- Purpose: cushions the thigh inside the rigid, open-fronted shell of a powered leg brace.
- Datum: knee axis; heights run up the thigh's line.
- Shell sides: inner face 61 mm from the mid-plane at height 30, 81 mm at height 270.
- Back: a flat metal plate, 45 mm behind the thigh's line at its lower end (height 81) and 57 mm at its upper end (height 213), with six screw heads standing 2.2 mm proud, 21 mm to each side of the middle at heights 87, 147 and 207.
- The shell's rim runs between heights of about 40 and 258, with its front edge about 80 mm ahead of the thigh's line and its lower edge at height 73 at the back; skin must not touch it at the front.
- A 9 mm padded binding is sewn round the whole edge.
- It is held by hook tape inside the shell and peeled off for washing.
- Load: the brace's 34 N·m reaches the thigh as a pair of forces of about 200 N.
- Warm skin and sweat for 1.5 h at a time.
- Ten needed yearly.

The liner has to hide screw heads, follow a tapering shell and survive washing. I take 5 mm fabric-faced foam, which leaves 2.8 mm over the heads. It is cut and perforated flat, then formed warm round a last. A flat pattern needs no mould, and the last serves every copy.

The form is made of flat facets joined by rolls of 44 mm radius. The rear facet lies on the metal plate, and the side facets follow the shell from 61 mm out to about 80 mm. The pattern is about 400 mm round and 240 mm high, so its front flaps reach well round the thigh and cover the rim.

Ventilation only helps where the foam stands clear of the shell. The 3.6 mm holes, staggered at 14 mm, lie in a band along the front and lower edges. The band starts 11 mm in, which leaves whole foam for the binding's stitches, and ends 44 mm in.

Along the top there are no holes: the band stops at y = 150 on the flat pattern. The liner ends 13 mm below the shell's rim at the back and barely passes it at the sides, so the shell would back all the holes there. Two of them would also fall about 1 mm from the centres of the upper pair of screw heads, and leave no foam over the metal.

CAD program (CadQuery, mm):

```python
"""Thigh liner."""

import math
from itertools import pairwise
import cadquery as cq

LINER = 5
THIGH_WRAP = ([(0, 40.8, 60.9), (30, 45.4, 66.4), (60, 52.5, 71.5), (90, 61, 80), (112, 74, 93), (138, 93, 117)], 30, 260, 44)
THIGH_PATTERN = [(0, 214), (49, 215), (94, 218), (147, 210), (185, 187), (201, 125), (194, 62), (181, 12), (157, -22), (107, -22), (60, -11), (0, -4)]
VENT_D = 3.6  # the smallest hole that the laser cuts in this foam
VENT_PITCH, VENT_BAND = 14, (11, 44)  # the holes' centres lie between these distances from the edge
VENT_TOP = 150  # on the thigh's flat pattern; higher holes would lie against the shell, and two of them on screw heads


def mirrored(half):
    """A closed list of points from the half on one side of x = 0, which starts and ends on that line."""
    return [*half, *[(-p[0], *p[1:]) for p in half[-2:0:-1]]]


def turned(vector, along, angle):
    """A vector turned about a unit vector, by an angle in radians."""
    return vector * math.cos(angle) + along.cross(vector) * math.sin(angle) + along * (along.dot(vector) * (1 - math.cos(angle)))


class Wrap:
    """Sheet wrapped round a limb: flat facets with a roll between each two. The flat lies outer face down, x along the girth from the back."""

    def __init__(self, facets, low, high, radius, thickness):
        self.radius, self.thickness, self.rolls = radius, thickness, []
        planes = []
        for heading, near, far in facets:
            away = cq.Vector(-math.cos(math.radians(heading)), math.sin(math.radians(heading)), 0)
            normal = (away - cq.Vector(0, 0, (far - near) / (high - low))).normalized()
            planes.append((away * near + cq.Vector(0, 0, low), normal))
        self.base = cq.Plane(planes[0][0], cq.Vector(0, 1, 0), -planes[0][1])
        self.frames = [self.base]
        for (first, first_normal), (second, second_normal) in pairwise(planes):
            frame = self.frames[-1]
            along = second_normal.cross(first_normal).normalized()
            # the roll's axis lies at the radius under both facets
            cosine = first_normal.dot(second_normal)
            d1 = (first - self.base.origin).dot(first_normal) - radius
            d2 = (second - self.base.origin).dot(second_normal) - radius
            centre = self.base.origin + (first_normal * (d1 - cosine * d2) + second_normal * (d2 - cosine * d1)) * (1 / (1 - cosine**2))
            start = frame.toLocalCoords(centre) - cq.Vector(0, 0, radius)
            line = frame.toLocalCoords(frame.origin + along)
            across, angle = line.cross(cq.Vector(0, 0, 1)), first_normal.getAngle(second_normal)
            allowance = angle * (radius - thickness / 2)
            self.rolls.append((start, across, centre, along, angle, allowance))
            origin = centre + turned(frame.toWorldCoords(across * -allowance) - centre, along, -angle)
            self.frames.append(cq.Plane(origin, turned(frame.xDir, along, -angle), -second_normal))

    def point(self, x, y, depth=0):
        """Where a point of the flat lies on the limb, at a depth under the outer face."""
        flat = cq.Vector(abs(x), y, depth)
        place = self.frames[-1].toWorldCoords(flat)
        for frame, (start, across, centre, along, angle, allowance) in zip(self.frames, self.rolls):
            past = (flat - start).dot(across)
            if past < allowance:
                past = max(past, 0)
                place = centre + turned(frame.toWorldCoords(flat - across * past) - centre, along, -angle * past / allowance)
                break
        return cq.Vector(place.x, place.y if x >= 0 else -place.y, place.z)

    def blank(self, low, high, flap):
        """The wrapped sheet, untrimmed, between two levels along the rolls."""
        pieces, flats = [], [[]]
        for frame, following, (_, _, centre, along, angle, _) in zip(self.frames, self.frames[1:], self.rolls):
            ends = [centre + along * level for level in (low, high)]
            flats[-1] += [end - frame.zDir * self.radius for end in ends[::-1]]
            flats.append([end - following.zDir * self.radius for end in ends])
            section = cq.Wire.makePolygon(
                [end - frame.zDir * radius for radius, way in ((self.radius, 1), (self.radius - self.thickness, -1)) for end in ends[::way]],
                close=True,
            )
            pieces.append(cq.Solid.revolve(cq.Face.makeFromWires(section), math.degrees(angle), centre, centre - along))
        flats[0] += [cq.Vector(p.x, -p.y, p.z) for p in flats[0][::-1]]
        flats[-1] += [p + along.cross(following.zDir) * flap for p in flats[-1][::-1]]
        sheets = [
            cq.Solid.extrudeLinear(cq.Face.makeFromWires(cq.Wire.makePolygon(flat, close=True)), frame.zDir * self.thickness)
            for flat, frame in zip(flats, self.frames)
        ]
        left = pieces + sheets[1:]
        return sheets[0].fuse(*left, *[piece.mirror("XZ") for piece in left])

    def edge(self, pattern, depth):
        """A pattern's edge, wrapped."""
        count = round(pattern.Length() / self.thickness * 1.2)
        spots = [pattern.positionAt(k / count) for k in range(count)]
        return cq.Edge.makeSpline([self.point(p.x, p.y, depth) for p in spots], periodic=True, parameters=list(range(count + 1)))

    def cut(self, pattern):
        """The sheet cut to a pattern, square to its faces."""
        box = pattern.BoundingBox()
        knife = cq.Face.makeRuledSurface(self.edge(pattern, -1), self.edge(pattern, self.thickness + 1))
        parts = self.blank(-15, box.ymax + 45, 130).split(knife).Solids()
        return next(part for part in parts if part.isInside(self.point(0, box.center.y, self.thickness / 2)))

    def punches(self, spots):
        return [
            cq.Solid.makeCylinder(VENT_D / 2, self.thickness + 2, self.point(x, y, -1), self.point(x, y, 1) - self.point(x, y, -1))
            for x, y in spots
        ]


def vents(pattern, band=VENT_BAND):
    """Staggered holes in a band along a pattern's edge."""
    face, box = cq.Face.makeFromWires(cq.Wire.assembleEdges([pattern])), pattern.BoundingBox()
    grid = [((column + row % 2 / 2) * VENT_PITCH, row * VENT_PITCH * 0.85) for row in range(-6, 32) for column in range(20)]
    half = []
    for x, y in grid:
        spot = cq.Vertex.makeVertex(x, y, 0)
        if x < box.xmax and band[0] < pattern.distance(spot) < band[1] and face.distance(spot) < 1e-6:
            half.append((x, y))
    return half + [(-x, y) for x, y in half if x]


wrap = Wrap(*THIGH_WRAP, LINER)
pattern = cq.Edge.makeSpline([cq.Vector(*p) for p in mirrored(THIGH_PATTERN)], periodic=True)
spots = vents(pattern)
blank = wrap.cut(pattern)
sheet = blank.cut(*wrap.punches([(x, y) for x, y in spots if y < VENT_TOP]))

result = cq.Workplane(obj=sheet)
```
